Two suspension rockers on a field robot's axle need a spring between them that resists roll but leaves both free to move together. They turn on one line, 78 mm apart over their outer faces. Each sits on a hollow spindle with a 5.1 mm bore, and a 2 mm spring pin crosses rocker, spindle and spring 2.5 mm inside the outer face; the two pins are parallel at rest. The spring must give about 4 N m at 24° of twist, where stops on the spindles meet. The spindles take all side loads. Dust reaches it, and the twist reverses with every clod. Yearly need: four.

A straight bar fits inside the spindles and needs no room of its own. It is 78 mm long, flush with both rockers, with 5 mm heads that fill the bores and a 3 mm waist that does the twisting.

The waist is 63.5 mm long. With its run-outs it gives about 4 N m at 24°, and the stress is 16 × 4 N m / (π × 3³ mm³), about 760 MPa. That asks for spring steel, hardened through and drawn to spring temper.

The waist runs into the heads with 3 mm radii, because a sharp step would start a crack under reversing twist. The heads need their 5 mm: beside a 2 mm cross hole, a 3 mm bar would keep only 0.5 mm on each side. The holes are reamed to 1.98 mm and parallel, so the bar is slack when the rockers are level.

The bar is turned on a centre, and the waist is ground after hardening, as turning marks would cost life. It is blackened against rust.

CAD program (build123d, mm):

```python
"""Torsion bar."""

import math
from build123d import *

PIN_FIT = 1.98
EDGE = 0.3  # lead-in chamfer
ROCKER_T = 5
ROCKER_X = 34
TORSION_D, TORSION_HEAD_D, TORSION_HEAD_L, TORSION_R = 3, 5, 5, 3
TORSION_L = 2 * (ROCKER_X + ROCKER_T)
X, Y, Z = Vector(1, 0, 0), Vector(0, 1, 0), Vector(0, 0, 1)
UP = (Align.CENTER, Align.CENTER, Align.MIN)
CUT = Mode.SUBTRACT


def frame(at, way, across=None):
    """A place with its z along way, and its x as near to across as can be."""
    way = Vector(way).normalized()
    across = Vector(across) if across else (Y if abs(way.X) > 0.9 else X)
    return Location(Plane(Vector(at), x_dir=across - way * across.dot(way), z_dir=way))


def boss(d, start, end, mode=Mode.ADD):
    start, end = Vector(start), Vector(end)
    with Locations(frame(start, end - start)):
        Cylinder(d / 2, (end - start).length, align=UP, mode=mode)


def bore(d, start, end):
    boss(d, start, end, CUT)


def cross_hole(d, at, way=X):
    bore(d, Z * at - way * 20, Z * at + way * 20)


def outline(plane, points, radius=0):
    with BuildSketch(plane) as shape:
        with BuildLine():
            Polyline(*points, close=True)
        make_face()
        if radius:
            fillet(shape.vertices(), radius)
    return shape.sketch


def turned(*points, mode=Mode.ADD):
    """Revolves a half section of (radius, z) about z."""
    revolve(outline(Plane.XZ, points), Axis.Z, mode=mode)


def plain_shaft(d, length):
    turned((0, 0), (d / 2 - EDGE, 0), (d / 2, EDGE), (d / 2, length - EDGE), (d / 2 - EDGE, length), (0, length))


waist = TORSION_D

rise = (TORSION_HEAD_D - waist) / 2
start = TORSION_HEAD_L + math.sqrt(rise * (2 * TORSION_R - rise))
with BuildPart() as bar:
    plain_shaft(TORSION_HEAD_D, TORSION_L)
    with BuildSketch(Plane.XZ), Locations((waist / 2 + TORSION_R, TORSION_L / 2)):
        SlotCenterToCenter(TORSION_L - 2 * start, 2 * TORSION_R, rotation=90)
    revolve(axis=Axis.Z, mode=CUT)
    for at in (ROCKER_T / 2, TORSION_L - ROCKER_T / 2):
        cross_hole(PIN_FIT, at, Y)

result = bar.part
```
